Two joints of a robot arm need a fixed stop at each end of their travel. A lug on one link runs against a bought polyurethane buffer on the other, and this block holds the buffer.

- Four blocks per robot, 200 a year. One design should serve both joints and both ends.
- Buffer: 35 mm across, 30 mm long, with an M8 stud 10 mm long.
- The block stands on a flat, unmachined face of an iron casting. The lug's flank begins 4 mm above that face.
- When they touch, the flank is turned from the block's radial centreline by 32° on one joint and 36° on the other. The buffer should meet it nearly face on.
- Worst load: the drive pushes with 11.5 kNm at a lever of 180 mm, so 64 kN.
- Oily workshop air.

One slant has to serve two joints, so I take 34°, which is about 2° off on each. The block is symmetrical, with a slanted seat and an M8 thread at both ends, and so fits on either side of a lug. The buffer sits 19 mm up, level with the lug's flank, and the block is 36 mm high.

Two M16 screws, sunk 17 mm, hold it with about 120 kN each. Their friction takes 240 × 0.12 = 29 kN of the 64. That leaves 35 kN for a 12 mm dowel, at 310 MPa in shear. But one dowel between the screws isn't enough, as the push passes it at 29 mm. This twists the block with 64 × 0.029 = 1.9 kNm, and the screws' friction, 23 mm from the dowel, holds 29 × 0.023 = 0.66 kNm at most. With that dowel alone, the block would turn on it until the screws hit the walls of their holes.

So a second 12 mm dowel stands behind the buffer, 3 mm from the line of the push. The block has a hole for it behind each buffer seat: at x = ±42, y = 0, from below, flat-bottomed and 12 mm deep, which leaves 3 mm of steel under the buffer's thread. The dowel there is reckoned with all 64 kN, as the screws' friction acts 29 mm beside the push and can't relieve it without turning the block. That is 566 MPa in shear, which a hardened pin stands and a soft one doesn't. On the walls of its holes it is 64,000 / (12 × 12) = 444 MPa, which can dent the iron. The middle dowel keeps the block from turning. Both are hardened pins, ISO 8734, 12 × 24 mm. After a crash at full torque the dowels and their holes should be checked.

I ask the designers of the two castings for the matching hole on the side in use, 12.02 mm wide and 13 mm deep, and for 12.1 mm instead of 12 at the middle dowel. Then both dowels go in, and the one behind the buffer bears first.

C45 flat bar is strong enough round the dowels and mills easily. Two set-ups make the outline and the screw holes, and a jig places the dowel holes and the slanted threads.

CAD program (build123d, mm):

```python
"""Stop block."""

import math
from functools import cache
from typing import NamedTuple
from build123d import *

CUT = Mode.SUBTRACT
PITCH = {3: 0.5, 4: 0.7, 5: 0.8, 6: 1, 8: 1.25, 10: 1.5, 12: 1.75, 16: 2, 20: 2.5, 24: 3, 36: 2, 40: 2}
TAP_DRILL = {3: 2.5, 4: 3.3, 5: 4.2, 6: 5, 8: 6.8, 10: 8.5, 12: 10.2, 16: 14, 20: 17.5, 24: 21, 36: 34}
CLEARANCE = {3: 3.4, 4: 4.5, 5: 5.5, 6: 6.6, 8: 9, 10: 11, 12: 13.5, 16: 17.5, 24: 25}
COUNTERBORE = {8: 15, 10: 18, 12: 20, 16: 26}
DRILL_POINT = 118


def up(z, x=0, y=0):
    return Plane((x, y, z), (1, 0, 0), (0, 0, 1))


def down(z, x=0, y=0):
    return Plane((x, y, z), (1, 0, 0), (0, 0, -1))


def at(plane, point=(0, 0), height=0, turn=0):
    """The plane moved to one of its points, lifted, and turned about its normal."""
    return Plane(plane.location * Pos(*point, height) * Rot(0, 0, turn))


def polar(radius, angle, centre=(0, 0)):
    return (centre[0] + radius * math.cos(math.radians(angle)), centre[1] + radius * math.sin(math.radians(angle)))


def ring(pcd, count, first=0):
    return [polar(pcd / 2, first + 360 * k / count) for k in range(count)]


CENTRE = [(0, 0)]


class Holes(NamedTuple):
    """Holes into a face. kind: drill, ream, tap or flat; depth: of the full diameter or the thread; with_seats: made in one set-up with that face's seats."""
    plane: Plane
    points: list
    d: float
    depth: float
    kind: str = "drill"
    through: bool = True
    fine: float = 0
    with_seats: bool = False

    @property
    def pitch(self):
        return self.fine or PITCH[self.d]

    @property
    def drill(self):
        if self.kind == "tap":
            return self.d - self.fine if self.fine else TAP_DRILL[self.d]
        return self.d - 0.3 if self.kind == "ream" else self.d

    @property
    def drilled(self):
        if self.kind == "tap":
            return self.depth + 2 * self.pitch
        return self.depth + (1 if self.with_seats and not self.through else 0)

    def solids(self):
        r, core = self.d / 2, (self.drill if self.drilled > self.depth else self.d) / 2
        section = [(0, 0), (r, 0), (r, -self.depth), (0, -self.depth)]
        if not self.through and self.kind != "flat":
            point = core / math.tan(math.radians(DRILL_POINT / 2)) if self.drill <= 25 else 0
            section[3:] = [(core, -self.depth), (core, -self.drilled)] * (core < r) + [(0, -self.drilled - point)]
        hole = spun(section)
        return [at(self.plane, p).location * hole for p in self.points]


class Screws(NamedTuple):
    """A screwed joint. The plane is the joint face and looks toward the heads; grip: from there to the heads."""
    plane: Plane
    points: list
    m: int
    length: float
    grip: float
    standard: str = "ISO4762"

    @property
    def engaged(self):
        return math.ceil(self.length - self.grip + 2 * PITCH[self.m])

    def tapped(self, plane=None, through=0):
        return Holes(plane or self.plane, self.points, self.m, through or self.engaged, "tap", bool(through))

    def clear(self, plane=None, sunk=0):
        return Holes((plane or self.plane).offset(self.grip + sunk), self.points, CLEARANCE[self.m], self.grip + sunk)

    def counterbores(self, plane, sunk):
        return Holes(plane.offset(self.grip + sunk), self.points, COUNTERBORE[self.m], sunk, "flat", False)

    def on(self, link):
        return [link * at(self.plane, p, self.grip).location * make_screw(self.standard, self.m, self.length) for p in self.points]


class Gear(NamedTuple):
    """Involute spur teeth of 20 degrees from z0 to z1, one tooth on +x."""
    module: float
    teeth: int
    z0: float
    z1: float
    shift: float = 0
    thinned: float = 0
    fillet: float = 0  # width of the curve that the hob leaves at the root, where it is large

    @property
    def radius(self):
        return self.module * self.teeth / 2

    @property
    def tip_d(self):
        return self.module * (self.teeth + 2 + 2 * self.shift)

    @property
    def backlash(self):
        return self.thinned or 0.05 * self.module

    def cut(self):
        pressure = math.radians(20)
        base, top = self.radius * math.cos(pressure), self.tip_d / 2
        root = self.tip_d / 2 - 2.25 * self.module
        thickness = self.module * (math.pi / 2 + 2 * self.shift * math.tan(pressure)) - self.backlash

        def half(r):
            roll = math.acos(min(base / r, 1))
            return math.degrees(thickness / 2 / self.radius + math.tan(pressure) - pressure - math.tan(roll) + roll)

        foot = max(base, root)
        radii = [foot + (top - foot) * share for share in (0, 0.15, 0.4, 0.7, 1)]
        step, flare, edges = 360 / self.teeth, math.degrees(self.fillet / root), []
        for k in range(self.teeth):
            for side in (-1, 1):
                flank = [Vector(polar(r, k * step + side * half(r))) for r in radii]
                edges.append(Edge.make_spline(flank) if self.teeth < 30 else Edge.make_three_point_arc(*flank[::2]))
                if flare:
                    curve = [polar(root + rise * (foot - root), k * step + side * (half(foot) + share * flare)) for rise, share in ((0, 1), (0.35, 0.25))]
                    edges.append(Edge.make_three_point_arc(*curve, flank[0]))
                elif foot > root:
                    edges.append(Edge.make_line(polar(root, k * step + side * half(foot)), flank[0]))
            edges.append(Edge.make_line(polar(top, k * step - half(top)), polar(top, k * step + half(top))))
            edges.append(Edge.make_line(polar(root, k * step + half(foot) + flare), polar(root, (k + 1) * step - half(foot) - flare)))
        pad(annulus(2 * top + 2, 2 * root - 0.4), Plane.XY, self.z0, self.z1, CUT)
        pad(Face(Wire(edges), [Wire.make_circle(root - 1)]), Plane.XY, self.z0, self.z1)


DOWEL = (12, 24)
DAMPER = (35, 30)
DAMPER_STUD = (8, 10)
STOP_BLOCK_HEIGHT, DAMPER_AT, DAMPER_SLANT = 36, (54, -5, 19), 34
DAMPER_SEATS = [Plane((side * DAMPER_AT[0], *DAMPER_AT[1:]), (0, 0, 1), (side * polar(1, -DAMPER_SLANT)[0], polar(1, -DAMPER_SLANT)[1], 0)) for side in (1, -1)]
STOP_BLOCK_SCREWS, STOP_BLOCK_PIN = Screws(Plane.XY, [(-23, -3), (23, -3)], 16, 40, 19), [(0, -3)]
PUSH_PINS = [(-42, 0), (42, 0)]  # a dowel behind the buffer in use takes its push; flat-bottomed, as the buffer's thread lies 3 above
STOP_BLOCK_CUTS = [STOP_BLOCK_SCREWS.clear(sunk=17), STOP_BLOCK_SCREWS.counterbores(Plane.XY, 17),
                   Holes(up(STOP_BLOCK_HEIGHT), STOP_BLOCK_PIN, DOWEL[0], STOP_BLOCK_HEIGHT, "ream"),
                   Holes(down(0), PUSH_PINS, DOWEL[0], DOWEL[1] / 2, "flat", False),
                   *[Holes(seat, CENTRE, DAMPER_STUD[0], DAMPER_STUD[1] + 2, "tap", False) for seat in DAMPER_SEATS]]


def figure(points):
    """A polygon; a third number rounds that corner."""
    with BuildSketch() as s:
        Polygon(*[p[:2] for p in points], align=None)
        for x, y, radius in [p for p in points if len(p) > 2]:
            fillet(s.vertices().sort_by_distance((x, y, 0))[0], radius)
    return s.sketch


def annulus(d, inner=0, points=CENTRE):
    with BuildSketch() as s:
        with Locations(*points):
            Circle(d / 2)
            if inner:
                Circle(inner / 2, mode=CUT)
    return s.sketch


def pad(sketch, plane, z0, z1, mode=Mode.ADD, taper=0):
    extrude(plane.offset(z0) * sketch, abs(z1 - z0), dir=plane.z_dir * math.copysign(1, z1 - z0), taper=taper, mode=mode)


def spin(section, plane=Plane.XY, mode=Mode.ADD):
    """Revolves points (radius, height) about the plane's normal."""
    revolve(plane * (Plane.XZ * figure(section)), Axis(plane.origin, plane.z_dir), mode=mode)


def spun(section):
    with BuildPart() as p:
        spin(section)
    return p.part


def machine(cuts):
    tools = [solid for feature in cuts if not isinstance(feature, Gear) for solid in feature.solids()]
    if tools:
        add(tools, mode=CUT)
    for gear in [feature for feature in cuts if isinstance(feature, Gear)]:
        gear.cut()


def machined(casting, cuts):
    with BuildPart() as p:
        add(casting)
        machine(cuts)
    return p.part


def plate(outline, thickness, *holes):
    """Flat sheet on z = 0; holes are pairs of diameter and points."""
    with BuildPart() as p:
        pad(outline, Plane.XY, 0, thickness)
        for d, points in holes:
            pad(annulus(d, 0, points), Plane.XY, 0, thickness, CUT)
    return p.part


@cache
def make_screw(standard, m, length):
    head = {3: 5.5, 4: 7, 5: 8.5, 6: 10, 8: 13, 10: 16, 12: 18, 16: 24, 24: 36}[m] / 2
    key = {3: 2.5, 4: 3, 5: 4, 6: 5, 8: 6, 10: 8, 12: 10, 16: 14, 24: 36}[m]
    shank = [(0, -length), (m / 2 - 0.5, -length), (m / 2, 0.5 - length), (m / 2, 0)]
    with BuildPart() as p:
        if standard == "ISO4017":
            spin(shank + [(0, 0)])
            pad(figure(ring(key / math.cos(math.pi / 6), 6)), Plane.XY, 0, 0.625 * m)
        elif standard == "ISO7380":
            spin(shank + [(0.875 * m, 0), (0.875 * m, 0.15 * m), (0.45 * m, 0.55 * m), (0, 0.55 * m)])
            pad(figure(ring((key - 1) / math.cos(math.pi / 6), 6)), Plane.XY, 0.2 * m, m, CUT)
        else:
            spin(shank + [(head, 0), (head, 0.9 * m), (head - 0.09 * m, m), (0, m)])
            pad(figure(ring(key / math.cos(math.pi / 6), 6)), Plane.XY, 0.45 * m, m, CUT)
    return p.part


@cache
def make_stop_block():
    (x0, y0), (x1, y1) = [polar(DAMPER[0] / 2 + 1.5, angle - DAMPER_SLANT, DAMPER_AT) for angle in (-90, 90)]
    half = [(20, -19, 60), (x0, y0, 1), (x1, y1, 1), (24, 16, 30)]
    return machined(plate(figure(half + [(-x, y, radius) for x, y, radius in half[::-1]]), STOP_BLOCK_HEIGHT), STOP_BLOCK_CUTS)


result = make_stop_block()
```
